The back of an inversion table's padded board shows raw plywood, the cover's folded hem and its staples. This sheet hides them and keeps clothes and fingers off the staples.

- Board outline over its 1 mm cover, symmetrical about x = 0, as corner points (x, y, rounding radius) in mm from the bed's pivot: (226, −178, 115), (226, 410, 450), (162, 615, 80), (208, 730, 180), (138, 900, 150), (0, 908, 500).
- The back edge is rounded over the outermost 4 mm.
- The hem is 1 mm thick and reaches 22 mm in from the outline. Staple crowns stand 0.65 mm proud, 14 mm in.
- Three steel supports, 280 × 30 mm with 8 mm corners, bear directly on the board at y = −110, 220 and 550, centred on x = 0.
- The bed's spine passes 5 mm behind the board.
- No load; sweat and wiping.
- 10,000 a year.

Nothing here carries load, so a soft sheet does. Black polyester felt, 1.5 mm thick, is deep enough for the 0.65 mm staple crowns to sink in. Glued on the hem, it ends 2.5 mm behind the board, which leaves as much again to the spine.

The sheet follows the board's outline 6 mm in. That keeps its edge on the flat of the hem, past the 4 mm rounding, where glue holds and the edge cannot be seen from the front. It also covers the staples by 8 mm.

Each support gets a window of 282 × 32 mm with 8 mm corners, 1 mm clear all round, so steel still bears on wood and the felt is never clamped.

A steel-rule die cuts outline and windows in one stroke from the roll. Felt does not fray, so no edge needs sewing.

The model, in CadQuery:

```python
"""Backing. Covers the board, the hem and its staples; the straps lie in its windows."""

import math

import cadquery as cq

STRAP = (280, 30, 5)
STRAP_YS = (-110, 220, 550)
PAD_CORNERS = [(226, -178, 115), (226, 410, 450), (162, 615, 80), (208, 730, 180), (138, 900, 150)]  # x, y and radius, from foot to head
PAD_CROWN = (0, 908, 500)
BACKING_T, BACKING_IN = 1.5, 6


def pad_outline(inset):
    corners = [*PAD_CORNERS, PAD_CROWN, *[(-x, y, r) for x, y, r in reversed(PAD_CORNERS)]]
    points = [cq.Vector(x, y, 0) for x, y, _ in corners]
    outline = cq.Workplane("XY")
    for i, (_, _, radius) in enumerate(corners):
        point = points[i]
        before = (points[i - 1] - point).normalized()
        after = (points[(i + 1) % len(points)] - point).normalized()
        inward = (before + after).normalized()
        half_angle = before.getAngle(after) / 2
        center = point + inward * (radius / math.sin(half_angle))
        tangent = radius / math.tan(half_angle)

        # the inset makes the radius smaller at the outer corners and larger at the waist
        convex = before.cross(after).z < 0
        inset_radius = radius - inset if convex else radius + inset
        scale = inset_radius / radius
        start = center + (point + before * tangent - center) * scale
        middle = center - inward * inset_radius
        end = center + (point + after * tangent - center) * scale

        if i == 0:
            outline = outline.moveTo(start.x, start.y)
        else:
            outline = outline.lineTo(start.x, start.y)
        outline = outline.threePointArc((middle.x, middle.y), (end.x, end.y))
    return outline.close()


windows = (
    cq.Workplane("XY")
    .pushPoints([(0, y) for y in STRAP_YS])
    .rect(STRAP[0] + 2, STRAP[1] + 2)
    .extrude(BACKING_T)
    .edges("|Z")
    .fillet(8)
)

backing = pad_outline(BACKING_IN).extrude(BACKING_T).cut(windows)

result = backing
```
